Over the opening leaves of a traditional window sits a fixed light with open vents. This is its end upright, two per window, 600 a year. Take zero at the edge facing the vent, at mid-height, on the street face.

The rails above and below meet it at ±82.5 mm. Both are 40 thick. Their mortises are 12.2 wide at mid-thickness, run from 11.9 to 52.1 mm out from the vent edge, and are 38 deep, with corners drilled out to let a square tenon in. The window's side post stands 72 mm out and is to hold the upright at heights of ±50, with 22 mm of screw reaching in at mid-thickness.

Wind on the whole light is about 170 N, shared by four uprights. The vent edge is open to the weather, and the street side should show some shaped relief there. The shop has a router but no tenoning machine.

The load is small, so the joints and the neighbours set the shape. I use mahogany, 72 x 40 mm, which fills the space from vent to post, with 165 mm between the shoulders.

Each end has a tenon 12 mm thick, 40 wide and 36 long, which leaves 2 mm for glue at the bottom of the mortise. A disc cutter on the router makes both cheeks, so the shoulders are plain and straight. The tenon stops 20 mm short of the outer edge, so wood remains at the end of the rail and the mortise stays closed.

Two 2.8 mm pilot holes, 22 deep, in the outer edge take the post's screws without splitting the hardwood. The relief is a scallop on the vent's street edge: a 45 degree chamfer, 8 mm deep at the middle, that runs out in a 100 mm radius. Other long edges are eased 1.5 mm to hold paint.

The model, in FreeCAD:

```python
"""Transom stile."""

import FreeCAD as App
import Part
from FreeCAD import Vector

THICK = 40  # leaves and transom
EASE = 1.5  # radius on the edges of planed stock
TENON_T, TENON_L, SHOULDER, RELISH = 12, 36, 12, 20
MID = THICK / 2
LONG_SCREW_LENGTH, LONG_SCREW_PILOT = 45, 2.8
JAMB = 35
REBATE = 12
SASH_STILE = 72
VENT_H = 165
UPRIGHT_SCALLOP = (100, 8)
SASH_TENON = (SHOULDER, SASH_STILE - RELISH)
SASH_SCREW_Z = -50, 50


def scallop(r, depth):
    """A short chamfer in the middle of an edge, which runs out in an arc at both ends."""
    axis = depth - r
    return Part.makeCone(r, r - depth - 1, depth + 1, Vector(axis, 0, 0), Vector(0, 1, 0))


def sash_upright(width, tenon):
    stile = Part.makeBox(width, THICK, VENT_H, Vector(0, 0, -VENT_H / 2))
    stile = stile.makeFillet(EASE, [e for e in stile.Edges if e.BoundBox.ZLength > VENT_H / 2])
    tenons = Part.makeBox(
        tenon[1] - tenon[0],
        TENON_T,
        VENT_H + 2 * TENON_L,
        Vector(tenon[0], MID - TENON_T / 2, -VENT_H / 2 - TENON_L),
    )
    return stile.fuse(tenons)


pilots = [
    Part.makeCylinder(
        LONG_SCREW_PILOT / 2,
        LONG_SCREW_LENGTH - (JAMB - REBATE),
        Vector(SASH_STILE, MID, z),
        Vector(-1, 0, 0),
    )
    for z in SASH_SCREW_Z
]

result = sash_upright(SASH_STILE, SASH_TENON).cut(scallop(*UPRIGHT_SCALLOP))
for pilot in pilots:
    result = result.cut(pilot)

Part.show(result)
```
